Somewhere along the sliding arm of a sprue picker the setter fixes a stop, by hand and without tools, that ends the arm's reach by meeting a shock absorber. The arm carries a hardened rail, 15 mm wide and 10 mm high, with a 90° V groove 1.2 mm deep in each flank, 3.3 mm below the rail's top; the beam under it is 30 mm wide, and a cylinder lies alongside from 32 mm off centre. The absorber's 12 mm cap strikes on the centre line, 19 mm above the rail's top, with up to 400 N along the rail, and 300 stops a year are required.

The stop must hold 400 N by grip alone, at any place. Pressing on the rail's top would lift it, so two ribs pinch the V grooves, where the flanks also wedge.

It is C45, milled on end as one section and cut 24 mm long. A 2 mm slit runs up the middle and leaves a 2 mm hinge at the top, so the block closes like a clothes peg. An M6 clamping lever crosses it between hinge and ribs. From the hinge the screw is 18.5 mm away and the ribs 29.3 mm, so the ribs get 0.63 of the screw's force. With friction of 0.15 on the 45° flanks, 400 N needs about 1.5 kN in the screw, which a hand lever gives.

Open, the ribs clear the grooves by 0.05 mm. The block is 30 mm wide, as the beam is, and rises 27 mm above the rail, so the whole cap lands on it.

The part in FreeCAD (millimetres):

```python
"""Reach stop. Its two ribs pinch the rail's grooves; x = 0 is its front face, and z = 0 lies 16 mm below the rail's top."""

import math

import FreeCAD as App
import Part
from FreeCAD import Vector

X, Y = Vector(1, 0, 0), Vector(0, 1, 0)
SCREWS = {2.5: (0.45, 2.9, 5, 4.5, 2), 3: (0.5, 3.4, 6.5, 5.5, 2.5), 4: (0.7, 4.5, 7.5, 7, 3), 5: (0.8, 5.5, 9.5, 8.5, 4),
          6: (1, 6.6, 11, 10, 5), 8: (1.25, 9, 14, 13, 6), 10: (1.5, 11, 17.5, 16, 8)}
SLIT = 2
BEAM_TOP = 6
RAIL_W = 15
RAIL_H = 10
WAIST_Z, WAIST = 6.7, 1.2  # the V grooves in the rail's flanks
STOP_L = 24
STOP_HALF = 15
STOP_TOP = 43
STOP_SCREW_Z = 23.5
STOP_HINGE = 2


def outline(corners, x):
    """A face across X through corners (y, z) or (y, z, radius)."""
    points = [Vector(x, c[0], c[1]) for c in corners]
    bends = []
    for i, (y, z, *radius) in enumerate(corners):
        p = points[i]
        if not radius:
            bends.append([p])
            continue
        r = radius[0]
        back = (points[i - 1] - p).normalize()
        ahead = (points[(i + 1) % len(points)] - p).normalize()
        half = back.getAngle(ahead) / 2
        reach = r / math.tan(half)
        middle = p + (back + ahead).normalize() * (r / math.sin(half) - r)
        bends.append([p + back * reach, middle, p + ahead * reach])
    edges = []
    for i, bend in enumerate(bends):
        edges.append(Part.LineSegment(bends[i - 1][-1], bend[0]).toShape())
        if len(bend) == 3:
            edges.append(Part.Arc(*bend).toShape())
    return Part.Face(Part.Wire(edges))


def prism(corners, start, end):
    return outline(corners, start).extrude(X * (end - start))


rib, relief, top, waist = RAIL_W / 2 - WAIST + 0.05, 2, BEAM_TOP + RAIL_H, BEAM_TOP + WAIST_Z
wall = rib + relief
jaw = [(wall, top + 3.3, 3.2), (wall, waist + relief, 3.2), (rib, waist), (wall, waist - relief, 3.2), (wall, BEAM_TOP + 1), (STOP_HALF, BEAM_TOP + 1)]

part = prism([(-y, z, *radius) for y, z, *radius in reversed(jaw)] + jaw + [(STOP_HALF, STOP_TOP - 9, 3), (4, STOP_TOP, 3), (-STOP_HALF, STOP_TOP, 3)], -STOP_L, 0)
part = part.cut(Part.makeBox(STOP_L, SLIT, STOP_TOP - STOP_HINGE - top, Vector(-STOP_L, -SLIT / 2, top)))
part = part.cut(Part.makeCylinder(SCREWS[6][1] / 2, STOP_HALF, Vector(-STOP_L / 2, -STOP_HALF, STOP_SCREW_Z), Y))
part = part.cut(Part.makeCylinder(6 / 2, STOP_HALF, Vector(-STOP_L / 2, 0, STOP_SCREW_Z), Y))

result = part
Part.show(result)
```
